- Connects a ball nut to four guide rods, so that the screw lifts the stage on top of them.
- Datum: screw axis, and the face on which the rods stand; z up.
- Rods: 16 across at (±42, ±42), M6 threads in their ends.
- Nut, entering from below: body 28 across, 32 long above its flange; flange 48 across, 10 thick, six 5.5 holes on radius 19 at 0, ±45, ±135, 180°.
- At the top of the stroke the screw's bearing is 21 above the datum face, and the buffers may give 6 more. At the bottom the floor is 34 below it, and they may give 4 more.
- Buffers, 20 across, meet it at (±46, 0) from above and below.
- A 3 thick sensor flag with 3.4 holes at y ±9 must face sensors at x 61.5 with 2.5 of gap.
- Load: 2,000 N up or down. 60 a year.

The travel limits decide the section. To stay clear of the bearing, the nut's flange must seat at least 32 + 6 − 21 = 17 below the rods' face. With flange, low screw heads and the lower buffers' 4, little more than 17 fits above the floor.

A plate 17 thick all over would be needless weight. It is 12 thick, with a 52 mm boss 5 deep under the middle, milled from 6061.

At 112 square it covers the buffers fully, and its right edge lies at x 56, where the flag and its gap end at the sensors. Two M3 threads in that edge take the flag.

The centre bore is 28.5, so the nut isn't forced sideways and can settle on the screw. Across bore and nut screws, 1,000 N × 42 mm on 73.5 × 12²/6 gives 24 MPa at most.

The model, in build123d:

```python
"""Carriage. The origin lies on the screw's axis, in the plate's underside, 12 below the face on which the rods stand."""

import math
from build123d import *

def corners(x, y):
    return [(-x, -y), (-x, y), (x, -y), (x, y)]


def polar(r, angle):
    return r * math.cos(math.radians(angle)), r * math.sin(math.radians(angle))


PITCH = {3: 0.5, 4: 0.7, 5: 0.8, 6: 1, 8: 1.25, 10: 1.5, 12: 1.75}
CORE = {3: 2.5, 4: 3.3, 5: 4.2, 6: 5, 8: 6.8, 10: 8.5, 12: 10.2}
CLEAR = {3: 3.4, 4: 4.5, 5: 5.5, 6: 6.6, 8: 9}
UP = (0, 0, 1)
REAR = (0, 1, 0)
LEFT = (-1, 0, 0)
RIGHT = (1, 0, 0)
RODS = corners(42, 42)
CARRIAGE_W, CARRIAGE_T = 112, 12
NUT_D = 28
NUT_BORE = NUT_D + 0.5
NUT_SCREWS = [polar(19, a) for a in (0, 45, 135, 180, 225, 315)]
NUT_BOSS = 52
NUT_DROP = 5
FLAG_SCREW_Y = (-9, 9)
HANGS = (Align.CENTER, Align.CENTER, Align.MAX)


def at(x, y, z, out=UP):
    return Plane((x, y, z), x_dir=REAR if out[0] else LEFT if out == REAR else RIGHT, z_dir=out).location


def level(points, z, out=UP):
    return [at(x, y, z, out) for x, y in points]


def drill(places, d, deep):
    with Locations(*places):
        Cylinder(d / 2, deep, align=HANGS, mode=Mode.SUBTRACT)


def tap_blind(places, size, deep):
    drill(places, size, deep)
    drill(places, CORE[size], deep + 3 * PITCH[size])


with BuildPart() as carriage:
    with BuildSketch():
        RectangleRounded(CARRIAGE_W, CARRIAGE_W, 10)
    extrude(amount=CARRIAGE_T)
    Cylinder(NUT_BOSS / 2, NUT_DROP, align=HANGS)
    for d, points in ((NUT_BORE, [(0, 0)]), (CLEAR[6], RODS), (5, NUT_SCREWS)):
        drill(level(points, CARRIAGE_T), d, CARRIAGE_T + NUT_DROP)
    tap_blind([at(CARRIAGE_W / 2, y, CARRIAGE_T / 2, RIGHT) for y in FLAG_SCREW_Y], 3, 8)

result = carriage.part
```
